We need 20,000 outer rings a year for a sealed ball bearing that swivels in a 62 mm J7 spherical seat centred on the ball plane. Nine 9.525 mm balls run inside on a 46 mm pitch circle, with a cage 50.8 mm across; the load is 11.3 kN radial and 2.2 kN axial at standstill, and 1.5 kN at 1,500 rpm. Measured from the ball plane, a rubber seal on each side starts at 6.3 mm, with a bead 1.5 mm wide and 56.4 mm across when free, round a 54 mm steel disc; outside it a turning shield, 54 mm across, reaches in to 8.4 mm. Grease arrives from a groove in the seat, 3 to 7 mm forward. The ring must not creep round: the seat has a slot behind the ball plane, 33.5 mm deep from the axis, for a stop. The bearing enters edgewise through a 22 mm opening.

Rolling contact at these loads calls for hardened 100Cr6. A forged ring is turned from both sides, drilled while soft, hardened through and ground, and its raceway honed.

- **Width:** 19 mm passes the 22 mm opening.
- **Outside:** a sphere ground to 61.99 mm, a close fit in the seat.
- **Raceway:** 4.95 mm radius, 52% of the ball. The 52 mm bore leaves shoulders 1.8 mm high for thrust both ways and clears the cage by 0.6 mm.
- **Seal grooves:** 55.8 mm across and 1.5 mm wide, behind a 54.8 mm mouth. The bead is squeezed 0.3 mm per side, and the shield clears the mouth by 0.4 mm.
- **Grease hole:** 1.5 mm, 5 mm forward, in the shoulder between raceway and seal groove.
- **Stop:** a blind hole for a 1.5 x 4 mm spring pin, 4.1 mm behind the ball plane. The pin stands out 1.7 mm and ends 1.1 mm short of the slot's floor.

The model, in CadQuery:

```python
"""Outer ring."""

import math
import cadquery as cq

GREASE_Z = 5  # plane of the seat's groove and the outer ring's hole
SPHERE_D, SEAT_PLAY = 62, 0.01  # ring 62 0/-0.013 in a seat 62 J7
OUTER_W = 19
OUTER_BORE = 52
OUTER_CHAMFER = 0.2
BALL_D = 9.525
PITCH_D = 46
RACE_R, RADIAL_PLAY = 4.95, 0.02
SEAL_MOUTH_D = 54.8
SEAL_Z, SEAL_GROOVE_W, SEAL_GROOVE_D = 6.3, 1.5, 55.8
GREASE_HOLE_D, GREASE_HOLE_ANGLE = 1.5, 90
PIN_D = 1.5
PIN_L = 4
PIN_PROUD, PIN_ANGLE, PIN_Z = 1.7, -10, -4.1  # its hole keeps 1.5 from raceway and seal groove
RING_SPHERE_R = (SPHERE_D - SEAT_PLAY) / 2
OUTER_RACE_AT = (PITCH_D + BALL_D) / 2 + RADIAL_PLAY / 4 - RACE_R
PIN_FOOT_R = math.sqrt(RING_SPHERE_R**2 - PIN_Z**2) + PIN_PROUD - PIN_L

RACE_EDGE_Z = math.sqrt(RACE_R**2 - (OUTER_BORE / 2 - OUTER_RACE_AT) ** 2)
RIM_R = math.sqrt(RING_SPHERE_R**2 - (OUTER_W / 2) ** 2)  # sphere meets end face
RIM_ANGLE = math.asin(OUTER_W / 2 / RING_SPHERE_R) - OUTER_CHAMFER / RING_SPHERE_R


def radial(angle, r, z, diameter, length):
    """A cylinder that starts at radius r from the shaft and points outward."""
    return (
        cq.Workplane("YZ", origin=(r, 0, z))
        .circle(diameter / 2)
        .extrude(length)
        .rotate((0, 0, 0), (0, 0, 1), angle)
    )


# one end of the section, from the raceway's edge to the sphere
upper = [
    (OUTER_BORE / 2, RACE_EDGE_Z),
    (OUTER_BORE / 2, SEAL_Z),
    (SEAL_GROOVE_D / 2, SEAL_Z),
    (SEAL_GROOVE_D / 2, SEAL_Z + SEAL_GROOVE_W),
    (SEAL_MOUTH_D / 2, SEAL_Z + SEAL_GROOVE_W),
    (SEAL_MOUTH_D / 2, OUTER_W / 2 - OUTER_CHAMFER),
    (SEAL_MOUTH_D / 2 + OUTER_CHAMFER, OUTER_W / 2),
    (RIM_R - OUTER_CHAMFER, OUTER_W / 2),
    (RING_SPHERE_R * math.cos(RIM_ANGLE), RING_SPHERE_R * math.sin(RIM_ANGLE)),
]
lower = [(x, -z) for x, z in reversed(upper)]

ring = (
    cq.Workplane("XZ")
    .polyline(upper)
    .threePointArc((RING_SPHERE_R, 0), lower[0])
    .polyline(lower[1:], includeCurrent=True)
    .threePointArc((OUTER_RACE_AT + RACE_R, 0), upper[0])
    .wire()
    .revolve(360, (0, 0, 0), (0, 1, 0))
    .cut(radial(GREASE_HOLE_ANGLE, PITCH_D / 2, GREASE_Z, GREASE_HOLE_D, OUTER_W))
    .cut(radial(PIN_ANGLE, PIN_FOOT_R, PIN_Z, PIN_D, PIN_L))
)

result = ring
```
